On a tracked robot's suspension strut, the coil spring's lower end needs a seat that can be moved to level the hull.

- The damper body has an M20 × 1 thread from 24 to 54 above its lower eye; the spring normally starts at 46.
- Spring: 36 outside, 6.5 wire, ground flat at the end.
- Greatest spring load: 2.4 kN.
- The hull's side and the wheel's arm each stand 19 from the strut's axis.
- It must be turned in place, with a simple tool from whichever side is open.
- Mud and water.
- Eight struts per robot, so 1,600 a year.

With 19 mm to the hull on one side and to the arm on the other, there is no room for a hexagon or ears. I make a plain round ring, 36 in diameter like the spring, which leaves 1 mm each side. Twelve blind 3 mm holes, 30° apart round the rim, take a tommy bar. They go 4 mm deep, plus the drill's point, and stop about 3 mm short of the thread.

Four holes are too few to turn the ring in place. With four, the bar must swing 90°, 45° to each side, before the next hole comes round, and between the hull and the arm it can do so only if it sticks out no more than (19 - 1.5 × cos 45°) / sin 45° - 18 = 7 mm. With twelve, the bar swings 15° to each side and can stick out nearly 50 mm, and over 4 mm of metal stays between the holes.

The ring is 7 thick, seven turns of M20 × 1. Taking half the thread's cylinder as metal, shear is 2,400 / (π × 20 × 7 / 2) = 11 MPa. The spring's flat end presses with only 4 MPa. Aluminium 6061 is enough at those stresses, turns quickly from bar and doesn't rust.

CAD program (build123d, mm):

```python
"""Preload ring."""

import math
from build123d import *

SPRING_D = 36
RING_T = 7
CUT = Mode.SUBTRACT
CENTRE = [(0, 0)]


def polar(r, angle, about=(0, 0)):
    return about[0] + r * math.cos(math.radians(angle)), about[1] + r * math.sin(math.radians(angle))


def facing(origin, z, x=None):
    return Plane(origin=origin, x_dir=x, z_dir=z)


def outline(points, plane=Plane.XY):
    """A sketch through corners (u, v) or (u, v, fillet); a bare number is the radius of an arc to the next corner."""
    with BuildSketch(plane) as sketch:
        with BuildLine():
            here, radius = points[0][:2], None
            for p in [*points[1:], points[0]]:
                if not isinstance(p, tuple):
                    radius = p
                    continue
                RadiusArc(here, p[:2], radius) if radius else Line(here, p[:2])
                here, radius = p[:2], None
        make_face()
        for p in points:
            if isinstance(p, tuple) and len(p) > 2 and p[2]:
                fillet(sketch.vertices().sort_by_distance((*p[:2], 0))[0], p[2])
    return sketch.sketch


def turned(points, plane=Plane.XY, mode=Mode.ADD):
    """Revolves a half section (radius, height) about the plane's normal."""
    section = facing(plane.origin, -plane.y_dir, plane.x_dir)
    revolve(outline(points, section), Axis(plane.origin, plane.z_dir), mode=mode)


def boss(d, z0, z1, points=CENTRE, plane=Plane.XY, mode=Mode.ADD):
    with BuildSketch(plane.offset(z0)) as sketch:
        with Locations(*points):
            Circle(d / 2)
    extrude(sketch.sketch, z1 - z0, dir=plane.z_dir, mode=mode)


def holes(d, z0, z1, points=CENTRE, plane=Plane.XY):
    boss(d, z0, z1, points, plane, CUT)


def drilled(d, mouth, end, plane=Plane.XY):
    """A blind hole with the drill's point."""
    turned([(0, mouth), (d / 2, mouth), (d / 2, end), (0, end + math.copysign(0.3 * d, end - mouth))], plane, CUT)


def ring(outer, inner, length):
    with BuildPart() as p:
        boss(outer, 0, length)
        holes(inner, 0, length)
    return p.part


with BuildPart() as p:
    add(ring(SPRING_D, 20, RING_T))
    for angle in range(0, 360, 30):  # for a tommy bar, which has little room to swing between hull and arm
        drilled(3, SPRING_D / 2 + 0.5, SPRING_D / 2 - 4, facing((0, 0, RING_T / 2), (*polar(1, angle), 0)))

result = p.part
```
